At each end of a tubular battery housing, rated for 30 bar outside, a ring must join the tube to a flat cap and seal to both.

Datum: the tube's end face.
- Tube: outside 86 mm, bore 80 mm (H8) as far as 24 mm in and 79 mm beyond; its mouth is 81.2 mm for the first 9.5 mm, then tapers to the bore at 11.5 mm.
- Lock: 2.5 mm cord in a groove of the tube, 83.2 mm in diameter, 2.8 wide, centred at 6.5 mm.
- A slot 3.2 mm wide and 6.5 deep in the tube's end must stop rotation.
- Cap: a plain disc 94 mm in diameter and 8 thick, with six clearance holes for M3 x 14 screws on an 86 mm circle.
- Inside, at one end only, a spacer ring 78 mm outside and 1.6 thick stands on the part, 22 mm into the tube.
- At that end the battery leads pass through the middle. The cap there has five M10 cable entries, whose nuts and stems stand up to 10 mm into the part, within a circle of 62.2 mm.
- It must come out with a screwdriver as the only lever.
- Sea water. We need 100 a year.

Sealing on a bore and on a face calls for true diameters and a flat face, so the ring is turned from hollow 6061-T6 bar and anodised.

A collar 94 mm in diameter and 8 thick lies between cap and tube. At 30 bar the sea presses it on with 3 x π/4 x 80² = 15 kN, about 40 MPa on the tube's narrow end.

The 22 mm spigot is 79.92 mm in diameter, with two grooves 75.8 mm at the bottom that squeeze 2.5 mm cord by 16%. They lie 13.8 and 18.6 mm in, beyond the tube's wide mouth. Near the collar the spigot is 1.2 mm larger in diameter, to fill that mouth, and has its half of the cord's groove. In the collar's face toward the cap a groove 1.5 deep takes a 2 mm ring, inside the screw circle, so the M3 threads can run right through the collar.

A 3 mm hole holds the pin for the tube's slot. Four pry slots, 2 mm deep, lie between the screws. The 64 mm bore passes the leads and clears the cap's nuts by 0.9 mm.

CAD program (build123d, mm):

```python
"""Battery flange. The face toward the cap is at z = 0, and z runs into the tube, whose end face is at z = 8."""

import math
from build123d import *

GLAND = {1.5: (1.2, 2.1), 2: (1.5, 2.9), 2.5: (2.1, 3.3)}  # O-ring cord: depth and width of its groove
BATTERY_BORE = 80
COLLAR_T, COLLAR_OVER, SPIGOT_L, SPIGOT_WALL, SPIGOT_PLAY = 8, 7, 22, 8, 0.08
FLANGE_L = COLLAR_T + SPIGOT_L
CAP_SCREWS, CAP_SCREW_OVER = 6, 3
RADIAL_CORD = 2.5
RADIAL_AT = (13.8, 18.6)
MOUTH_OVER, MOUTH_RAMP = 1.2, (9.5, 11.5)
FACE_CORD, FACE_UNDER = 2, 10  # the face ring's bore is this much under the tube's
LOCK_AT = 6.5
LOCK_W = 2.8
LOCK_OVER = 0.4
PRY_D, PRY_DEPTH, PRY_ANGLES = 10, 2, (30, 150, 210, 330)  # for a screwdriver between collar and tube
KEY_D = 3
KEY_AT = 2.5
KEY_HOLE = 6
polar = lambda r, angle: (r * math.cos(math.radians(angle)), r * math.sin(math.radians(angle)))
TRAY_SCREW_Y = 44.5
TRAY_TAP = 9
UP = (Align.CENTER, Align.CENTER, Align.MIN)
DOWN = (Align.CENTER, Align.CENTER, Align.MAX)
CUT = Mode.SUBTRACT


def outline(corners, plane=Plane.XY, soften=fillet):
    """A face through corners (u, v) or (u, v, size), each rounded or chamfered by its size."""
    with BuildSketch(mode=Mode.PRIVATE) as sketch:
        Polygon(*[corner[:2] for corner in corners], align=None)
        for corner in corners:
            if corner[2:] and corner[2]:
                soften(sketch.vertices().sort_by_distance((*corner[:2], 0))[0], corner[2])
    face = sketch.face()
    return plane * (face if face.normal_at().Z > 0 else -face)


def section(corners, soften=chamfer):
    """The half section of a round piece through (radius, z, chamfer)."""
    return outline(corners, Plane.XZ, soften)


def ring_section(inside, outside, z, width):
    """The section of a groove or ring between two diameters, with its middle at z."""
    return section([(inside / 2, z - width / 2), (outside / 2, z - width / 2), (outside / 2, z + width / 2), (inside / 2, z + width / 2)])


def face_groove(ring, z):
    """The groove for an O-ring (bore, cord) in a face at z."""
    depth, width = GLAND[ring[1]]
    return ring_section(sum(ring) - width, sum(ring) + width, z, 2 * depth)


def piston_groove(bore, cord, z):
    """The groove for an O-ring on a spigot that enters that bore."""
    depth, width = GLAND[cord]
    return ring_section(bore - 2 * depth, bore + 1, z, width)


def facing(at, way):
    """A place whose z points that way."""
    return Location(Plane(origin=at, z_dir=way))


def cap_holes(bore):
    return [polar(bore / 2 + CAP_SCREW_OVER, 360 / CAP_SCREWS * k) for k in range(CAP_SCREWS)]


def flange_section(bore):
    spigot, collar, hole = (bore - SPIGOT_PLAY) / 2, bore / 2 + COLLAR_OVER, bore / 2 - SPIGOT_WALL
    neck, step = spigot + MOUTH_OVER / 2, COLLAR_T + MOUTH_RAMP[0] - 0.2
    return section([(hole, 0, 0.4), (collar, 0, 0.5), (collar, COLLAR_T, 0.5), (neck, COLLAR_T), (neck, step), (spigot, step + 1), (spigot, FLANGE_L, 0.7), (hole, FLANGE_L, 0.4)])


def flange_grooves(bore):
    """For the two O-rings and the locking cord."""
    return [piston_groove(bore, RADIAL_CORD, COLLAR_T + z) for z in RADIAL_AT] + [ring_section(bore + LOCK_OVER - LOCK_W, bore + 2, COLLAR_T + LOCK_AT, LOCK_W)]


def key_place(bore, turn=0):
    return Rot(0, 0, -turn) * facing((0, (bore + MOUTH_OVER) / 2, COLLAR_T + KEY_AT), (0, 1, 0))


def pry_slots(bore):
    """The middle of each one's inner end."""
    return [polar((bore + MOUTH_OVER + PRY_D) / 2 + 0.2, angle) for angle in PRY_ANGLES]


bore = BATTERY_BORE
tray = False
key_turn = 0

with BuildPart() as ring:
    revolve(flange_section(bore), Axis.Z)
    revolve(flange_grooves(bore), Axis.Z, mode=CUT)
    revolve(face_groove((bore - FACE_UNDER, FACE_CORD), 0), Axis.Z, mode=CUT)
    with Locations(*cap_holes(bore)):
        Cylinder(3 / 2, COLLAR_T, align=UP, mode=CUT)  # M3
    with Locations(key_place(bore, key_turn)):
        Cylinder(KEY_D / 2, KEY_HOLE, align=DOWN, mode=CUT)
    with BuildSketch(Plane.XY.offset(COLLAR_T)):
        for slot in pry_slots(bore):
            SlotCenterPoint(Vector(slot) * 1.1, slot, PRY_D)
    extrude(amount=-PRY_DEPTH, mode=CUT)
    if tray:
        with Locations((-TRAY_SCREW_Y, 0, FLANGE_L), (TRAY_SCREW_Y, 0, FLANGE_L)):
            Cylinder(3 / 2, TRAY_TAP, align=DOWN, mode=CUT)  # M3

result = ring.part
```
